The main gearbox of our unmanned helicopter needs its intermediate shaft. Heights are from the shaft's lower end.

Two ball bearings, 7 × 17 × 5 mm with 10.4 mm inner rings and extra internal play, sit at 0 to 5 and 42 to 47. A 1.3 mm thrust washer, 7.1 mm in the bore, lies on the lower one. Above it comes a roller clutch with its own needle bearings, 10 mm in the bore and 22 mm long. It has no inner ring, and a 1 mm washer with a 10.1 mm bore closes it off.

The shaft drives a 43-tooth wheel of module 0.8, 24 mm away, whose teeth lie between 30 and 40. Peak torque is 4.74 N m at 3,290 rpm, passing from clutch to wheel. When the motor stops, the shaft runs on inside the clutch. Everything runs in grease. We make 40 a year.

The clutch's rollers run on the shaft itself, so it needs a hard raceway as well as hard teeth. I turn it from 16MnCr5, hob the teeth in the solid, case-harden raceway and teeth, then grind.

A 24 mm centre distance and 43 teeth leave 17 for the pinion. Its teeth run from 29.5 to 41, past both ends of the wheel's. The tooth force is 4.744 N m / 6.8 mm = 698 N. Between clutch and pinion the 10 mm shaft sees 24 MPa in torsion.

The pinion is 15.2 mm across, larger than the raceway, so it sits at the upper end and the clutch slides on from below. Its lower face stops the clutch's washer.

The journals are ground to 7.01 mm, a light press in the inner rings, which the bearings' extra play allows for. The upper shoulder is 9.6 mm across and touches only the 10.4 mm inner ring.

In a square corner the grinding wheel leaves a radius. The two washers have only about 0.05 mm of room around the shaft, so on a radius of 0.4 mm they would ride up by about 0.2 mm. The upper one would take the clutch's 0.2 mm of end play, and the lower one would keep its bearing from its place at 0 to 5. The upper bearing's ring, whose own corner may be only 0.3 mm, would not seat either. So the ground diameter has a relief groove 0.6 mm wide and 0.2 mm deep against each shoulder, at 6.3, 29.5 and 42, turned before hardening with a tool of 0.1 mm corner radius. The groove at 29.5 leaves 9.6 mm of shaft, which raises the torsion there from 24 to 27 MPa, still low for this steel.

The model, in FreeCAD:

```python
"""Layshaft. The clutch's rollers run on the hardened and ground shaft itself."""

import math
import FreeCAD as App
import Part
from FreeCAD import Vector

TOWER_Z = 244
LID_Z = 281
SHELF_Z = 260
SHELF_T = 8
MODULE_2 = 0.8
PINION_2 = 17
BACKLASH = 0.06
CLUTCH_Z = 245.3
CLUTCH_D = 10
LAY_JOURNAL = 7.01  # m5, for a 697 with C3 play
RELIEF = (0.6, 0.2)  # width and depth of the grinding relief at each shoulder; the tool rounds its corners by 0.1
Z = Vector(0, 0, 1)


def polar(radius, angle, z=0):
    return Vector(radius * math.cos(math.radians(angle)), radius * math.sin(math.radians(angle)), z)


def turned(points):
    """A profile of (radius, z) revolved about z."""
    profile = Part.makePolygon([Vector(radius, 0, z) for radius, z in points + points[:1]])
    return Part.Face(profile).revolve(Vector(0, 0, 0), Z, 360)


def teeth(module, count, start, end):
    """Involute teeth of 20 degrees; the first tooth points along x."""
    pitch, pressure = module * count / 2, math.radians(20)
    base, root, tip = pitch * math.cos(pressure), pitch - 1.25 * module, pitch + module

    def half(radius):
        angle = math.acos(min(base / radius, 1))
        return math.degrees((math.pi * module - 2 * BACKLASH) / (4 * pitch) + math.tan(pressure) - pressure - math.tan(angle) + angle)

    low = max(base, root)
    radii = [low, (low + tip) / 2, tip]
    edges = []
    for k in range(count):
        turn = k * 360 / count
        rising = [polar(r, turn - half(r), start) for r in radii]
        falling = [polar(r, turn + half(r), start) for r in reversed(radii)]
        root_end = polar(root, turn + half(low), start)
        if low > root:
            edges.append(Part.makeLine(polar(root, turn - half(low), start), rising[0]))
        edges.append(Part.Arc(*rising).toShape())
        edges.append(Part.makeLine(rising[-1], falling[0]))
        edges.append(Part.Arc(*falling).toShape())
        if low > root:
            edges.append(Part.makeLine(falling[-1], root_end))
        edges.append(Part.makeLine(root_end, polar(root, turn + 360 / count - half(low), start)))
    return Part.Face(Part.Wire(edges)).extrude(Z * (end - start))


SHELF_TOP = SHELF_Z + SHELF_T
LAY_Z = TOWER_Z - 5
LAY_STEPS = [z - LAY_Z for z in (CLUTCH_Z, SHELF_TOP + 0.5, LID_Z - 1, LID_Z, LID_Z + 5)]

clutch, gear, gear_end, journal, end = LAY_STEPS
r, race = LAY_JOURNAL / 2, CLUTCH_D / 2
wide, deep = RELIEF
shaft = turned([(0, 0), (r - 0.4, 0), (r, 0.4), (r, clutch - wide), (r - deep, clutch - wide), (r - deep, clutch), (race - 0.4, clutch), (race, clutch + 0.4),
                (race, gear - wide), (race - deep, gear - wide), (race - deep, gear), (5.7, gear), (5.7, gear_end), (4.8, gear_end),
                (4.8, journal), (r - deep, journal), (r - deep, journal + wide), (r, journal + wide), (r, end - 0.4), (r - 0.4, end), (0, end)])

result = shaft.fuse(teeth(MODULE_2, PINION_2, gear, gear_end)).removeSplitter()
Part.show(result)
```
